- Protects an upper corner of a 190 kg mobile robot from rubbing and slow knocks against machine frames.
- Datum: the base's middle and the floor, mm.
- It is bonded to a plastic corner cover whose faces lean in by 2°. At height 222 they stand 283 and 393 from the middle, with a corner radius of 62.
- The cover ends at height 293. A metal plate edge lies behind heights 294 to 300 and needs guarding too.
- A cabinet stands above height 301, flush with 283 and 393.
- Recesses in the cover begin 114 from the middle along the end and 207 along the side; leave them free.
- Signal lamp bays reach up to height 266.
- The robot may grow by at most 10 per side.
- Coolant mist, indoor light. 200 a year, for two diagonally opposite corners.

Something must touch first, and it should be soft and cheap to replace. Rubber, compression-moulded to the corner's shape, needs no bending or joints when it is glued on. The strip is of nitrile rubber (NBR) with the usual antiozonant: that stands the oil, and ages slowly enough in indoor light. EPDM resists ageing better, but swells and softens in the mineral oil that most coolant mist carries, and may then lift from its glue. The antiozonant blooms to the surface, so the strip's back is roughened and wiped with alcohol just before gluing.

The strip stands 7 mm outside the cabinet's line, so a flat machine frame meets rubber before paint. It is 22 mm high, from 278 to 300: clear of the lamp bays below and tall enough to cover the plate's edge above. Its back leans 2° like the cover, so the glue gap is even.

It wraps the corner and stops 1 mm short of each recess, at 115 and 208 mm from the middle. The upper outer edge is rounded by 6 mm. The underside slopes back at 45°, so that it slides off a ledge instead of catching. The parting line lies where that slope starts, at height 283, and both halves draw freely.

CAD program (build123d, mm):

```python
"""Bumper right, of nitrile rubber (NBR), which stands the oil in coolant mist."""

from functools import cache
from build123d import *

HALF_WIDE, HALF_LONG, CORNER_R, BASE_TOP = 283, 393, 62, 300
SLIT_TOP = 222
DRAFT = 2
BUMPER_THICK = 7
BUMPER_HIGH = 22
BUMPER_UNDER = 5
SKIRT_HALF = 188
END_RECESS_HALF = 95
RECESS_FLANK = 19
CUT = Mode.SUBTRACT
HERE = Location()
FLIP = Rot(180, 0, 0)


def pad(wide, long, r, z0, z1, mode=Mode.ADD, at=(HERE,), taper=0):
    """Extrudes a rounded rectangle."""
    for p in at:
        with BuildSketch(Plane(p).offset(z0)) as outline:
            RectangleRounded(wide, long, r)
        extrude(outline.sketch, z1 - z0, taper=taper, mode=mode)


def prism(points, z0, z1, mode=Mode.ADD, at=HERE, r=0, taper=0):
    with BuildSketch(Plane(at).offset(z0)) as outline:
        Polygon(*points, align=None)
        if r:
            fillet(outline.vertices(), r)
    extrude(outline.sketch, z1 - z0, dir=Plane(at).z_dir, taper=taper, mode=mode)


def footprint(inset, z0, z1, mode=Mode.ADD, taper=0):
    pad(2 * (HALF_WIDE - inset), 2 * (HALF_LONG - inset), CORNER_R - inset, z0, z1, mode, taper=taper)


OUTSIDE = 420


def keep_within(bounds, taper, z0):
    x0, x1, y0, y1 = bounds
    prism([(x0, y0), (x1, y0), (x1, y1), (x0, y1)], z0, BASE_TOP + 1, Mode.INTERSECT, taper=taper)


BUMPER_PARTING = BASE_TOP - BUMPER_HIGH + BUMPER_UNDER


@cache
def bumper_skin(hand):
    with BuildPart() as skin:
        footprint(-BUMPER_THICK, BUMPER_PARTING, BASE_TOP, taper=DRAFT)
        fillet(skin.edges().group_by(Axis.Z)[-1], BUMPER_THICK - 1)
        pad(2 * (HALF_WIDE + BUMPER_THICK), 2 * (HALF_LONG + BUMPER_THICK), CORNER_R + BUMPER_THICK, 0, BUMPER_UNDER, at=[Pos(0, 0, BUMPER_PARTING) * FLIP], taper=45)
        keep_within((END_RECESS_HALF + RECESS_FLANK + 1, OUTSIDE, -OUTSIDE, -SKIRT_HALF - RECESS_FLANK - 1), DRAFT, BASE_TOP - BUMPER_HIGH)
        if hand < 0:
            mirror(about=Plane.YZ, mode=Mode.REPLACE)
    return skin.part


hand = 1

with BuildPart() as bumper:
    add(bumper_skin(hand))
    footprint(0, SLIT_TOP, BASE_TOP + 1, CUT, DRAFT)

result = bumper.part
```
